- Softens the end of the swing in a loaded, hand-swung arm.
- It lives in a pocket through an 8 mm steel plate. From the pivot axis, the pocket is an 8 mm wide track on a 25 mm radius. It ends in a 10 mm round hole centred at 40°, and its other end is open.
- A steel screw head, 13 mm across, comes along the same radius. It should first be touched with its centre at 90°, which puts its near edge at 75°.
- Steel stops the head 12° later, 5.2 mm along the track.
- Energy: 1.4 J in ordinary rough use.
- Another plate turns 1.5 mm below, so nothing may hang out.
- A second pocket is the mirror image of the first, and one part should fit both.
- It must be replaceable without glue. 160 a year.

A small pad must swallow 1.4 J within 5.2 mm, which calls for a hard rubber: polyurethane of 98 Shore A, 5 mm thick. With a modulus of about 70 MPa, a body 7.5 × 5 mm and some 20 mm long with its tail has 70 × 37.5 / 20 = 131 N/mm. It takes 1.4 J in 4.6 mm, and 1.8 J by the time the steel takes over. The modulus is an estimate and needs a test on the first sample.

Rubber hardly changes volume, so the body has 0.5 mm of play across the track and can bulge up and down. The round tail is 10.6 mm, pressed into its 10 mm hole, and holds the pad without glue.

A pad as thick as the plate would hang out of it. The press alone would swell the tail to 9 mm, 0.5 mm beyond each face. When the steel takes over, the pad's outline of 165 mm² is squeezed into 127 mm², and a thickness of 8 mm would grow to a mean of 10.3 mm. That is 1.2 mm beyond each face, and more in the middle, where it could rub on the plate 1.5 mm below. So the pad is 5 mm thick, and is pressed in to lie 1.5 mm inside each face; a drift with a 1.5 mm step sets the depth. It swells to a mean of 6.5 mm, which is 0.75 mm on each side, and has room for twice that in the middle.

The nose is a flat that meets the head squarely at 75°, with 2 mm radii at its corners. Both faces are alike, so the pad turned over fits the mirrored pocket.

The model, in build123d:

```python
"""Stop buffer."""

import math
from build123d import *

PLATE_T = 8  # the plate with the pocket
PAD_SINK = 1.5  # the pad lies this far inside each face of the plate, as room to swell
STOP_R = 25
STOP_HEAD = 13
SWING = 180
PAD_REACH = 50
PAD_POCKET, PAD_TAIL, PAD_PLAY, PAD_PRESS, PAD_NOSE_R = 8, 10, 0.5, 0.6, 2  # a buffer slides in its pocket, and is pressed in at its round tail
STOP_LUG_R = 36
Z = Vector(0, 0, 1)
CUT = Mode.SUBTRACT


def polar(r, degrees):
    return r * math.cos(math.radians(degrees)), r * math.sin(math.radians(degrees))


def pad_outline(width, tail):
    """A sketch that follows the stop screw's circle, from a flat nose against its head, at the end of the swing, to a round tail."""
    screw = 180 - SWING / 2
    nose, end = screw - math.degrees(math.asin(STOP_HEAD / 2 / STOP_R)), screw - PAD_REACH
    with BuildSketch() as sketch:
        Circle(STOP_R + width / 2)
        Circle(STOP_R - width / 2, mode=CUT)
        Polygon((0, 0), polar(STOP_LUG_R, end), polar(STOP_LUG_R, nose), align=None, mode=Mode.INTERSECT)
        fillet(sketch.vertices().sort_by(Axis.X)[:2], PAD_NOSE_R)
        with Locations(polar(STOP_R, end)):
            Circle(tail / 2)
    return sketch.sketch


with BuildPart() as pad:  # polyurethane of 98 Shore A, of the plate's colour; the plate's face is at z = 0
    extrude(Plane.XY.offset(PAD_SINK) * pad_outline(PAD_POCKET - PAD_PLAY, PAD_TAIL + PAD_PRESS), PLATE_T - 2 * PAD_SINK, dir=Z)

result = pad.part
```
